Inside a robot joint this ring holds an output bearing and a strain wave gear's fixed toothed ring on one axis. Depths run back from the output face. The bearing's outer ring is 65 mm across and lies from 7 to 17 mm; a cap clamps it from the front and meets the housing at 8.5 mm. The toothed ring is 70 mm across, lies from 40.5 to 48 mm and has sixteen screw holes for M3 on 62 mm. A flexing cup 50.5 mm across turns between them. The next housing part meets this one at 45.5 mm, with a 70 × 1.5 mm O-ring at the joint to keep grease in. Twelve M3 screws on 80.5 mm run through the whole stack. Everything must go into an 87.1 mm bore. Gear torque peaks at 107 N m. The yearly number is 2,000.

Bearing and gear must share an axis, so the housing is turned from 6061-T6 tube, then drilled and tapped.

Its outside is 87 mm. The bearing sits 8.5 mm deep in a 65 mm bore, against a shoulder that narrows to 58 mm. It stands 1.5 mm proud for the cap to clamp.

Between the seats the bore is 55.5 mm, which leaves the cup 2.5 mm all round and enough metal for the gear's threads. Those sixteen M3 threads are 7 mm deep. They hold by friction 16 × 2.2 kN × 0.15 × 31 mm = 164 N m, above the 107 N m peak.

The toothed ring enters a 70 mm seat and stands 2.5 mm out of the housing, so that it can centre the next part too. A 73.8 mm groove, 1.2 mm deep, takes the O-ring round it. The twelve 3.4 mm through holes keep 1.6 mm of metal to the groove and 1.5 mm to the outside.

The model, in CadQuery:

```python
"""Gear housing 20."""

import cadquery as cq

LEAD = 0.5
CLEAR = {3: 3.4}
NOSE = 8.5
ROLLER_TOP = 7
ROLLER_W = 10
ROLLER_END = ROLLER_TOP + ROLLER_W
SPLINE_PROUD = 2.5

outside = 65
d = 87
pcd = 80.5  # of the long screws
holes = 12
gear_end = 48  # depth of the circular spline's back
spline_d = 70
spline_w = 7.5
spline_pcd = 62
spline_screws = 16

end, ledge = SPLINE_PROUD - gear_end, spline_w - gear_end
waist = spline_pcd - 6.5

# The half section (radius, z)
profile = [
    (outside / 2, -NOSE - LEAD),
    (outside / 2 + LEAD, -NOSE),
    (d / 2 - 0.3, -NOSE),
    (d / 2, -NOSE - 0.3),
    (d / 2, end + 0.3),
    (d / 2 - 0.3, end),
    ((spline_d + 3.8) / 2, end),
    ((spline_d + 3.8) / 2, end + 1.2),
    (spline_d / 2, end + 1.2),
    (spline_d / 2, ledge),
    (waist / 2, ledge),
    (waist / 2, -ROLLER_END - 4),
    ((outside - 7) / 2, -ROLLER_END - 4),
    ((outside - 7) / 2, -ROLLER_END),
    (outside / 2, -ROLLER_END),
]
housing = cq.Workplane("XZ").polyline(profile).close().revolve(360, (0, 0, 0), (0, 1, 0))

long_screws = (
    cq.Workplane("XY")
    .polarArray(pcd / 2, 0, 360, holes)
    .circle(CLEAR[3] / 2)
    .extrude(-gear_end)
)
spline_holes = (
    cq.Workplane("XY", origin=(0, 0, ledge))
    .polarArray(spline_pcd / 2, 180 / spline_screws, 360, spline_screws)
    .circle(3 / 2)
    .extrude(7)
)

result = housing.cut(long_screws).cut(spline_holes)
```
